A welding turntable's live steel flange must be kept electrically apart from the reducer that turns it, while staying centred on it. Take the reducer's output face as datum. That face is 200 mm across with a 116 mm recess, in which a part lies from 13 mm below the face downward. The flange is 212 mm across and has a boss on its underside, 110 mm in diameter and 12 long.

Nine M12 screws on a 176 mm circle clamp the joint with 8.6 kN each; their insulating sleeves are 15 mm outside and reach into this piece. A 12 mm ceramic dowel passes at 180°, midway between two screws. The joint carries 589 Nm from the load, in a dusty 40 °C shop. Make 200 a year.

It has to insulate, stand clamping and centre the flange, so I turn it from phenolic laminate plate. The total clamp is 9 × 8.6 = 77 kN on roughly 20,000 mm², about 4 MPa, which is easy for laminate. A thin disc creeps less than a thick one, and 3 mm is enough.

A collar on the underside, 110 mm inside and just under 116 outside, fills the gap between boss and recess, so one piece both separates and centres. It reaches 10 mm down. That is 1 mm past the end of the boss, since the flange stands 3 mm up on the disc, and 3 mm short of the part below.

The rim is 216 mm, 2 mm beyond the flange all round, so dust has a longer way to bridge. Nine holes of 15.25 mm take the screws' sleeves, and one of 12.5 mm clears the dowel. All are drilled on the mill after turning.

The model, in CadQuery:

```python
"""Insulating disc."""

import cadquery as cq

PILOT_PLAY = 0.05
EDGE = 0.5
HUB_BOSS = (110, 12)
OUTPUT_PCD = 176
OUTPUT_SCREWS = 9
OUTPUT_DOWEL_ANGLE = 180
BUSH_BORE = 12.5
BUSH_HOLE = 15.25
INSULATOR_D, INSULATOR_T, INSULATOR_COLLAR = 216, 3, 10
INSULATOR_SEAT_D = HUB_BOSS[0] + 2 * INSULATOR_T

collar = (
    cq.Workplane("XY")
    .circle((INSULATOR_SEAT_D - PILOT_PLAY) / 2)
    .extrude(-INSULATOR_COLLAR)
    .faces("<Z").edges().chamfer(EDGE)
)

disc = (
    cq.Workplane("XY")
    .circle(INSULATOR_D / 2)
    .extrude(INSULATOR_T)
    .faces("<Z or >Z").edges().chamfer(EDGE)
    .union(collar)
    .faces(">Z").workplane(origin=(0, 0, 0)).hole(HUB_BOSS[0])
    .faces(">Z").edges(cq.selectors.RadiusNthSelector(0)).chamfer(EDGE)
)

result = (
    disc
    .faces(">Z").workplane(origin=(0, 0, 0))
    .polarArray(OUTPUT_PCD / 2, 0, 360, OUTPUT_SCREWS)
    .hole(BUSH_HOLE)
    .faces(">Z").workplane(origin=(0, 0, 0))
    .polarArray(OUTPUT_PCD / 2, OUTPUT_DOWEL_ANGLE, 360, 1)
    .hole(BUSH_BORE)
)
```
